- **Job:** ties together the upper ends of fifteen upright blades in a tabletop sculpture. The blades carry it.
- **Datum:** the wheel's axis; x points outward at one station, and stations repeat every 24°.
- **Feet:** each blade has a flat steel foot, 4 mm thick, that lies on this part's top face. It covers x = 62 to 77 mm and y = −6.5 to 19.5 mm.
- **Screws:** two M4 × 8 socket screws a foot, put in from above at (69.5, −1) and (69.5, 14) mm. Each clamps with about 3.5 kN.
- **Passage:** a driver 10 mm across must pass straight down to screws lying up to 56.7 mm from the axis.
- **Room outside:** the blades' inner edges start 90 mm from the axis.
- **Load:** up to 300 N sideways at a screw.
- **Environment:** indoors, dry, in sight.
- **Number:** one a year.

The driver sets the opening: 56.7 + 5 = 61.7 mm, so the inner flats stand 62 mm from the axis. The outer flats stand at 77 mm, level with the feet. That makes a band 15 mm wide with fifteen flats, one for each foot, and leaves more than 5 mm of metal on either side of every hole.

An M4 × 8 screw has 4 mm left below a 4 mm foot, too little for both ring and nut. So the ring itself is tapped, thirty times, and is 4 mm thick: the thread engages over nearly its full depth and the screw ends flush underneath. At 3.5 kN the thread sees roughly 3,500/(π × 4 × 4 × 0.75) = 93 MPa in shear, which S355 bears easily.

A laser cuts the outline from plate without tooling. The holes are then drilled and tapped, with a small countersink to start the screw. The band's inner and outer rims are rounded by 0.5 mm, and the ring is blackened. Its top face stays dry, as friction there carries the sideways load.

The part in CadQuery (millimetres):

```python
"""Upper ring."""

import math

import cadquery as cq

BLADES = 15
PITCH = 360 / BLADES
CORNER_RADIUS = 4
EDGE_BREAK = 0.5  # radius on the band's inner and outer rims
PLATE = 4
UPPER_RING_IN, UPPER_RING_OUT = 62, 77  # from the axis to the flats
UPPER_HOLES = [((UPPER_RING_IN + UPPER_RING_OUT) / 2, y) for y in (-1, 14)]
SCREW_D = 4
MOUTH_D = 4.4


def corners(flat):
    """Corners of a polygon with a flat on +x, at this distance from the axis."""
    radius = flat / math.cos(math.radians(PITCH / 2))
    angles = [math.radians((i + 0.5) * PITCH) for i in range(BLADES)]
    return [(radius * math.cos(a), radius * math.sin(a)) for a in angles]


def ring_flat(inner, outer):
    """A band with one flat for each blade."""
    return (
        cq.Workplane("XY")
        .polyline(corners(outer))
        .close()
        .polyline(corners(inner))
        .close()
        .extrude(PLATE)
        .edges("|Z")
        .fillet(CORNER_RADIUS)
    )


band = ring_flat(UPPER_RING_IN, UPPER_RING_OUT).faces("|Z").edges().fillet(EDGE_BREAK)

for x, y in UPPER_HOLES:
    band = (
        band.faces(">Z")
        .workplane(origin=(0, 0, PLATE))
        .polarArray(math.hypot(x, y), math.degrees(math.atan2(y, x)), 360, BLADES)
        .cskHole(SCREW_D, MOUTH_D, 90)  # tapped M4
    )

result = band
```
